This cover closes the underside of a small servo; 20,000 a year. Datum: centre of the case's lower rim, x toward the lead, z up.

1. The rim is 40 × 20 mm with 1.5 mm corners. Behind it, from x = 0.1 to 18.9, the case is 17.8 mm wide inside; centre the cover there.
2. Four 2 mm screws at (±17.8, ±7.8) clamp it. Their heads, 3.8 mm across and 1.66 mm high, bear at z = −1.3 and may not stand proud.
3. A 17 mm motor at x = −10 ends at z = −0.2; its tags and wires reach z = −1.5. Touch neither.
4. Press a circuit board upward at x = 11.8. Its underside is at z = 5.5. A foam strip 3 × 12 × 3 mm goes between, squeezed by 0.8 mm.
5. The lead's soft flange, 7.4 mm wide, reaches z = −0.9 just inside the end wall. Its soft neck, 5.4 mm wide, leaves through a notch in the case's rim and reaches z = −0.1; close the notch from below and squeeze the neck by that 0.1 mm.
6. Stay within 4 mm below the rim. Expect oil mist, dust and damp.

Nothing here sets an exact position, so nylon's growth in damp air does no harm. PA6-GF30 is stiff enough under four screw heads and is injection moulded in a two-plate mould.

The cover is 3 mm high with 1.1 mm floor and walls, which leaves room for the motor's tags and the lead's flange. The outside tapers by 1° for release. The corners are solid where the screws clamp: 1.3 mm of plastic under each head, in a recess 1.7 mm deep that keeps it from standing proud by 0.04 mm. The recess is open at the corner's two outer sides, so the head shows from there. The two at the motor's end are stepped down to clear its rim by 0.2 mm.

Two tongues, 12 mm long, rise 1 mm above the rim and fit the case with 0.05 mm on each side. Chamfers lead them in.

The foam stands on a spine with five cross ribs, all 1 mm thick. A solid block of 3 × 12 mm would sink and cool slowly. The stand's top lies 2.2 mm below the board, which gives the 0.8 mm squeeze.

CAD program (CadQuery, mm):

```python
"""Bottom cover. Here z = 0 is its underside; the case's lower rim, the brief's datum, lies at z = 3."""

import cadquery as cq

LENGTH = 40
WIDTH = 20
CORNER_R = 1.5
COVER_H = 3
SEAM_Z = 24.8
WALL = 1.1
DRAFT = 0.5
SCREW_X, SCREW_Y = 17.8, 7.8
SCREW_CLEAR = 2.3
SCREW_SEAT_Z, SCREW_RECESS_R = 1.7, 2.3
STAGE_1 = (0.3, 10, 50, 0.4, 0.07)
STAGE_4 = (0.4, 13, 42, 0.3, 0.01)
OUTPUT_X = 10
CENTRE_X = OUTPUT_X - STAGE_4[0] * (STAGE_4[1] + STAGE_4[2]) / 2
MOTOR_X = CENTRE_X - STAGE_1[0] * (STAGE_1[1] + STAGE_1[2]) / 2
DECK_T = 2
DECK_Z = SEAM_Z - DECK_T
MOTOR_D = 17
MOTOR_L = 20
BOARD_X = 9.5
BOARD_Z = 8.5
BOARD_W = 17.2
BOARD_PLAY = 0.3
PAD_X = 11.8
PAD_L = 3
PAD_W = 12
PAD_T = 3
PAD_SQUEEZE = 0.8
PAD_Z = BOARD_Z - PAD_T + PAD_SQUEEZE


def level(z):
    return cq.Workplane("XY", origin=(0, 0, z))


def screw_places():
    return level(0).rarray(2 * SCREW_X, 2 * SCREW_Y, 2, 2)


def screw_corners(radius, height):
    """Four corner blocks that reach radius past the screws."""
    return (
        level(0)
        .rarray(2 * (SCREW_X - radius) + 10, 2 * (SCREW_Y - radius) + 10, 2, 2)
        .rect(10, 10)
        .extrude(height)
        .edges("|Z")
        .fillet(radius)
    )


tongue_y = BOARD_W / 2 + BOARD_PLAY - 0.05

outline = cq.Sketch().rect(LENGTH, WIDTH).vertices().fillet(CORNER_R).reset()
cover = (
    level(COVER_H)
    .placeSketch(outline)
    .extrude(-COVER_H, taper=1)
    .faces("<Z")
    .edges()
    .fillet(0.4)
)
cover = cover.cut(screw_corners(SCREW_RECESS_R, SCREW_SEAT_Z))

pocket = (
    level(WALL)
    .rect(LENGTH - 2 * WALL, WIDTH - 2 * WALL)
    .extrude(COVER_H)
    .cut(screw_corners(SCREW_RECESS_R + 0.9, WALL + COVER_H + 1))
)
cover = cover.cut(pocket)

# steps under the motor's rim
motor_rim = (
    level(DECK_Z - MOTOR_L - 0.2)
    .center(MOTOR_X, 0)
    .circle(MOTOR_D / 2 + 0.2)
    .extrude(1)
)
cover = cover.cut(motor_rim)

# two tongues centre the cover in the middle case
tongues = (
    level(WALL)
    .pushPoints([(BOARD_X - 1.5, side * (tongue_y - 0.45)) for side in (1, -1)])
    .rect(12, 0.9)
    .extrude(COVER_H + 1 - WALL)
    .faces(">Z")
    .edges("<Y or >Y")
    .chamfer(0.3)
)
tongue_roots = (
    level(WALL)
    .pushPoints([(BOARD_X - 1.5, side * tongue_y) for side in (1, -1)])
    .rect(12, 0.6)
    .extrude(COVER_H - WALL)
)
cover = cover.union(tongues).union(tongue_roots)

# ribbed stand for the board pad
ribs = (
    cq.Sketch()
    .rect(1, PAD_W)
    .rarray(1, (PAD_W - 1) / 4, 1, 5)
    .rect(PAD_L, 1)
    .reset()
    .clean()
)
stand = (
    level(WALL)
    .center(PAD_X, 0)
    .placeSketch(ribs)
    .extrude(PAD_Z - WALL, taper=DRAFT)
)
cover = cover.union(stand)

cover = cover.cut(screw_places().circle(SCREW_CLEAR / 2).extrude(COVER_H))

result = cover
```
